A toy robot needs a dark face, 30,000 a year, that also keeps its two eye lenses in. A child must not be able to pry a lens out from the front.

Take x and y from the head's middle and z back from the joint of its two halves. The head's skin is a 26.3 mm sphere above y 0; below, its profile is a 50 mm arc, tangent there. The face's recess has a floor 1.4 mm under that skin. In the plane z −18 its corners are near (±20, −23) and (±24, 22); it is waisted to about ±19 at y −3, and its lower edge arches up to y −18.5. Its sides aim at (0, 0, 12).

Lenses stand at (±10, 0.6) on seats at z −17.3. Each has a 12.8 mm plug and a 14.2 mm skirt, whose shoulder lies on a sphere of 24.9 mm radius about (0, 0.6, 0).

Screws, 2.3 × 8 mm tapping, come from inside at (0, ±12.5), where 5.2 mm wells end at z −13.6 on a floor 1.5 mm thick.

The lenses decide the layout. Each shows through a 13 mm hole, smaller than its 14.2 mm skirt, so the panel traps it from in front and no glue is needed. The panel's back is 1.3 mm under the head's skin, which by itself would leave the skirt 0.1 mm of play at the eyes' own height only. The shoulder's sphere is centred 0.6 mm above the skin's, so a plain back would cut 0.09 mm into the top of the skirt. The back is therefore hollowed round each eye, 15 mm across, to a sphere of 25 mm radius about (0, 0.6, 0); that gives 0.1 mm of play at the top too and leaves a wall of 1.1 mm. At the bottom the back lies further out than that sphere, and nearly 0.8 mm of play remains. The lens can't use it all: with its top on the seat and its sides held to 0.1 mm, its lower edge lifts by 0.2 to 0.3 mm at most.

It is moulded in black ABS, so the colour goes right through and needs no paint. The outside follows the head's own surface and lies flush with it. A gap of 0.5 mm all round hides small errors between the two mouldings. The edge aims at the same point as the recess, so it meets the round skin nearly square and widens outward for fitting from the front.

Two 4.6 mm bosses, above and below the eyes, reach back to z −13.6. Their 1.9 mm holes take the screws from inside and end short of the visible face.

CAD program (CadQuery, mm):

```python
"""Face panel."""

from math import copysign, cos, radians, sin, tan
import cadquery as cq

WALL = 1.5
PIN_DRAFT = 0.6  # bosses, ribs and bores
PILOT_D = 1.9
BOSS_D = 4.6
HEAD_R = 26.3
JAW_R = 50
FACE = [(-19.5, -22.4, 2.2), (0, -15.2, 42), (19.5, -22.4, 2.2), (17.2, -3, 70), (23.3, 21.5, 3), (-23.3, 21.5, 3), (-17.2, -3, 70)]
FACE_LEVEL = -18
FACE_APEX = (0, 0, 12)
EYE_X = 10
EYE_Y = 0.6
EYE_D = 13
EYE_HOLLOW_D = 15  # in the panel's back, round the lens's skirt
EYE_SEAT_Z = -17.3
FACE_SCREWS, FACE_SEAT_Z = [(0, 12.5), (0, -12.5)], -13.6


def polar(length, angle, start=(0, 0)):
    return start[0] + length * cos(radians(angle)), start[1] + length * sin(radians(angle))


def slope(angle):
    return tan(radians(angle))


def rounded_path(corners, level):
    """Lines and arcs through corners (x, y, radius), closed, at that level."""
    points, runs = [cq.Vector(x, y, 0) for x, y, _ in corners], []
    for k, point in enumerate(points):
        a = (point - points[k - 1]).normalized()
        b = (points[(k + 1) % len(points)] - point).normalized()
        r, turn = corners[k][2], a.getAngle(b)
        cut = r * tan(turn / 2)
        middle = point + (b - a).normalized() * (r * (1 / cos(turn / 2) - 1))
        runs.append((point - a * cut, middle, point + b * cut))
    path = cq.Workplane("XY", origin=(0, 0, level)).moveTo(runs[-1][2].x, runs[-1][2].y)
    for start, middle, end in runs:
        path = path.lineTo(start.x, start.y).threePointArc((middle.x, middle.y), (end.x, end.y))
    return path.close().val()


def pin(at, d, z0, z1, draft=PIN_DRAFT):
    """A round boss or hole, d across at z0; it narrows toward z1, or widens if the draft is negative."""
    length = abs(z1 - z0)
    return cq.Solid.makeCone(
        d / 2, d / 2 - length * slope(draft), length, cq.Vector(at[0], at[1], z0), cq.Vector(0, 0, copysign(1, z1 - z0))
    )


def lead_in(at, d, z, way, size=0.3):
    """The chamfer at the mouth z of a hole that runs toward way."""
    return pin(at, d + 2 * size + 0.2, z - 0.1 * way, z + (size + 0.1) * way, 45)


def funnel(corners, level, apex, z0, z1):
    """A window from z0 to z1 through an outline at that level. Its sides aim at the apex, so that they meet a curved skin nearly square."""
    apex = cq.Vector(*apex)
    outline = rounded_path(corners, level).translate(apex * -1)
    sections = [outline.scale((apex.z - z) / (apex.z - level)).translate(apex) for z in (z0, z1)]
    return cq.Solid.makeLoft(sections, True)


def skull(inset):
    r, jaw = HEAD_R - inset, JAW_R - inset
    middle = (HEAD_R - JAW_R, 0)
    chin = polar(jaw, -35, middle)
    return (
        cq.Workplane("ZY")
        .moveTo(0, r)
        .threePointArc(polar(r, 45), (r, 0))
        .threePointArc(polar(jaw, -17.5, middle), chin)
        .lineTo(0, chin[1])
        .close()
        .revolve(360, (0, 0), (0, 1))
    )


def eyes():
    return [(way * EYE_X, EYE_Y) for way in (-1, 1)]


def eye_hollows():
    """Room for the lenses' skirts, whose shoulders lie on a sphere about the eyes' height, not about the skin's middle."""
    skirts = cq.Compound.makeCompound([pin(at, EYE_HOLLOW_D, EYE_SEAT_Z, -28) for at in eyes()])
    return cq.Workplane("XZ", origin=(0, EYE_Y, 0)).sphere(HEAD_R - WALL + 0.2).intersect(skirts)


def make_face_panel():
    bosses = cq.Compound.makeCompound([pin(at, BOSS_D, FACE_SEAT_Z, -28, -PIN_DRAFT) for at in FACE_SCREWS])
    panel = (
        skull(0)
        .intersect(funnel(FACE, FACE_LEVEL, FACE_APEX, -3, -28))
        .cut(skull(WALL - 0.2))
        .union(skull(WALL / 2).intersect(bosses))
        .cut(eye_hollows())
    )
    for at in eyes():
        panel = panel.cut(pin(at, EYE_D, EYE_SEAT_Z, -30))
    # The holes that tapping screws cut their threads in
    for at in FACE_SCREWS:
        panel = panel.cut(pin(at, PILOT_D, FACE_SEAT_Z + 0.1, FACE_SEAT_Z - 7.3))
        panel = panel.cut(lead_in(at, PILOT_D, FACE_SEAT_Z, -1, 0.25))
    return panel


result = make_face_panel()
```
